A workshop press stands on two feet, one under each side, running front to rear. Each foot has two upright side plates; design the outer one. It serves left and right, so 1,200 a year. Distances are from the press's middle plane, heights from the floor.

- The press may be 650 mm deep at most.
- Two M10 bolts through the frame's end plate, at 62 mm each way and 122 high, hold the foot.
- Small seats under the columns join the two side plates at 87 to 113 mm each way, with their tops at 118.
- Pads for the M12 floor anchors join them at 212 to 260 mm each way, 17 to 21 high.
- A shelf's edge hangs down to 150 mm just above.
- Load: the press has an estimated 293 kg and the work up to 100, taken right over one foot. Each end of a plate gets (293/2 + 100)/4 x 9.81 = 605 N. The pressing force stays inside the frame.

The foot carries only weight, so a thin plate on edge is enough: 4 mm S235, laser-cut. Just outside the column's seat, 122 mm from the middle plane, it is 55 mm deep, and 605 N x 145.5 mm/2,017 mm³ gives 44 MPa.

The plate is 535 mm long, for a wide stand well inside the 650 mm allowed. Between its ends the underside is raised to 70 mm, so that it stands on two short lengths of 53.5 mm and doesn't rock on a hump in the concrete. The legs are wide enough at pad height for the whole 48 mm pad to be welded on.

Toward the legs the top edge lies at 125 mm, only 3 mm above the bolts' centres. The middle therefore rises to 148 mm, which leaves 20 mm of plate over the 11 mm holes and still passes under the shelf's edge. The shape is symmetrical and flat, so one piece fits both sides. The foot is powder coated after welding.

The model, in FreeCAD:

```python
"""Outer foot plate."""

import math

import FreeCAD as App
import Part
from FreeCAD import Vector

FOOT_T, FOOT_HALF, FOOT_TOP, FOOT_BOLT = 4, 267.5, 125, (62, 122)


def outline(corners):
    """A closed outline through corners (x, y) or (x, y, radius)."""
    points = [Vector(c[0], c[1], 0) for c in corners]
    bends = []
    for i, corner in enumerate(corners):
        p = points[i]
        if len(corner) == 2:
            bends.append([p])
            continue
        radius = corner[2]
        u = (points[i - 1] - p).normalize()
        v = (points[(i + 1) % len(points)] - p).normalize()
        half_angle = u.getAngle(v) / 2
        tangent = radius / math.tan(half_angle)
        middle = p + (u + v).normalize() * (radius / math.sin(half_angle) - radius)
        bends.append([p + u * tangent, middle, p + v * tangent])
    edges = []
    for bend, following in zip(bends, bends[1:] + bends[:1]):
        if len(bend) == 3:
            edges.append(Part.Arc(*bend).toShape())
        edges.append(Part.LineSegment(bend[-1], following[0]).toShape())
    return Part.Face(Part.Wire(edges))


def symmetric(half):
    """The corners of an outline from those of its right half."""
    return half + [(-c[0], *c[1:]) for c in reversed(half) if c[0]]


def holes(shape, d, places):
    """Through holes along z."""
    return shape.cut([Part.makeCylinder(d / 2, FOOT_T + 2, Vector(x, y, -1)) for x, y in places])


def both(x, y):
    return [(-x, y), (x, y)]


def foot_plate_blank(middle):
    face = outline(symmetric([(175, 70, 12), (214, 0), (FOOT_HALF, 0), (249, 90, 15), (203, FOOT_TOP, 15), *middle]))
    return face.extrude(Vector(0, 0, FOOT_T))


part = foot_plate_blank([(122, FOOT_TOP, 4), (104, 148, 4)])
part = holes(part, 11, both(*FOOT_BOLT))

result = part
Part.show(result)
```
